The shoulder reducer of a small robot turns the upper arm through this part, which joins its output to the arm's right side plate. Along the shoulder axis, z = 0 is the plate's inner face and z grows outward.
- Plate: aluminium, 6.35 thick, with a 34 mm bore.
- Reducer output at z 6.35: eight M5 screws of class 12.9 on a 24 mm circle, reaching 6.2 in, and a 16 mm pilot reaching 2 in.
- The part also seats a 15 x 28 x 7 bearing for an inner shaft, at z -12.2 to -5.2, and stops it on its outward side.
- A chain runs round the axis from 17 mm radius outward, up to z -10. A liner on the plate leaves a 55 mm circle free.
- Torque: 35 N m at the drive's peak, 126 N m for an instant if the arm hits its stop at speed.
- 150 a year; indoors, dry.

Eight class 12.9 screws with 6 mm of thread are too much for aluminium, so the hub is C45, turned. A 34 mm spigot fills the plate's bore and ends flush with its outer face, so that the reducer clamps on steel. Behind the plate a flange, 54 across and 6 thick, just fits the liner's circle.

Six M4 screws and two 4 mm dowels on a 46 mm circle pass the torque on. At 126 N m the dowels alone would carry 126 / 0.046 = 2.7 kN each, or 218 MPa in shear; the screws' friction takes a share. The dowel holes are reamed with the plate screwed on, so that both pins bear.

The bearing's boss is 32 mm across, because the chain starts at 17 mm radius. That leaves a 2 mm wall round the ring. The M5 holes are blind and end 1.25 mm before the relief behind the bearing. They are finished with a flat-ended drill: a common 118 degree point is 1.26 mm long, and would leave only some 0.3 mm of steel there. Bearing seat and pilot bore are cut in one chucking, to keep them in line.

The part in FreeCAD (millimetres):

```python
"""Arm hub. Takes the shoulder's torque from the flexspline's screws into the right upper plate, and seats the shoulder shaft's right bearing on a shoulder.
Here z = 0 is the arm's middle; the plate's inner face lies at z = 39."""

import math
import FreeCAD as App
import Part
from FreeCAD import Vector

SLIP = 0.03
TIGHT, SNUG = 0.02, 0.01  # interference of a pressed pin, and of a bearing's ring in a turned seat with a shoulder
PITCH = {2.5: 0.45, 3: 0.5, 4: 0.7, 5: 0.8, 12: 1}
RUN_OUT = 3  # pitches of core hole under a blind thread
HEAD_THREAD = 7.5
BEARING_6902 = (15, 28, 7)
DOWEL_D = 4
CUP_BORE = 16
CUP_PCD = 24
CUP_N = 8
PLATE_T = 6.35
UPPER_IN = 39
UPPER_OUT = UPPER_IN + PLATE_T
ARM_HUB_D, ARM_FLANGE_D, ARM_FLANGE_T, ARM_PCD, ARM_BOSS_D, ARM_BOSS_Z, JOURNAL_Z = 34, 54, 6, 46, 32, 27.5, 26.8  # steel hub in the right upper plate


def polar(r, degrees):
    return (r * math.cos(math.radians(degrees)), r * math.sin(math.radians(degrees)))


def circle_of(pcd, count, start=0):
    return [polar(pcd / 2, start + 360 * k / count) for k in range(count)]


def dowelled_circle(pcd, start=0):
    """Six places for screws, and two opposite ones for dowels."""
    spots = circle_of(pcd, 8, start)
    return [spot for k, spot in enumerate(spots) if k % 4], spots[::4]


def on_top(spots, z):
    """Places on a face that looks up."""
    return [Vector(x, y, z) for x, y in spots]


def hole(place, d, depth):
    return Part.makeCylinder(d / 2, depth, place - Vector(0, 0, depth))


def tapped(place, d, depth):
    """A blind thread, with its core hole."""
    return hole(place, d, depth).fuse(hole(place, d - PITCH[d], depth + RUN_OUT * PITCH[d]))


def chamfered(points):
    """A profile of (diameter, z), with a chamfer at each corner that has a third number."""
    out = []
    for k, (d, z, *size) in enumerate(points):
        for near in (points[k - 1], points[(k + 1) % len(points)]) if size else ():
            step = size[0] / math.hypot((near[0] - d) / 2, near[1] - z)
            out.append((d + (near[0] - d) * step, z + (near[1] - z) * step))
        if not size:
            out.append((d, z))
    return out


def half_section(points):
    """The face that a turned piece is revolved from: (diameter, z) up the outside and down the bore."""
    corners = [Vector(d / 2, 0, z) for d, z in chamfered(points)]
    return Part.Face(Part.makePolygon(corners + corners[:1]))


CUP_HOLES = circle_of(CUP_PCD, CUP_N)
ARM_HUB_HOLES, ARM_HUB_DOWELS = dowelled_circle(ARM_PCD, 180 / CUP_N)
JOURNAL_END, ARM_FLANGE_Z = JOURNAL_Z + BEARING_6902[2], UPPER_IN - ARM_FLANGE_T
ARM_HUB_PROFILE = [(BEARING_6902[1] - SNUG, ARM_BOSS_Z, 0.4), (ARM_BOSS_D, ARM_BOSS_Z, 0.3), (ARM_BOSS_D, ARM_FLANGE_Z), (ARM_FLANGE_D, ARM_FLANGE_Z, 0.5), (ARM_FLANGE_D, UPPER_IN, 0.3), (ARM_HUB_D - SLIP, UPPER_IN),
                   (ARM_HUB_D - SLIP, UPPER_OUT, 0.4), (CUP_BORE, UPPER_OUT, 0.3), (CUP_BORE, JOURNAL_END + 0.4), (23, JOURNAL_END + 0.4), (23, JOURNAL_END), (BEARING_6902[1] - SNUG, JOURNAL_END)]

hub = half_section(ARM_HUB_PROFILE).revolve(Vector(0, 0, 0), Vector(0, 0, 1), 360)
hub = hub.cut([tapped(place, 5, HEAD_THREAD) for place in on_top(CUP_HOLES, UPPER_OUT)])
hub = hub.cut([hole(place, 4, ARM_FLANGE_T) for place in on_top(ARM_HUB_HOLES, UPPER_IN)])
hub = hub.cut([hole(place, DOWEL_D - TIGHT, ARM_FLANGE_T) for place in on_top(ARM_HUB_DOWELS, UPPER_IN)])

result = hub
Part.show(result)
```
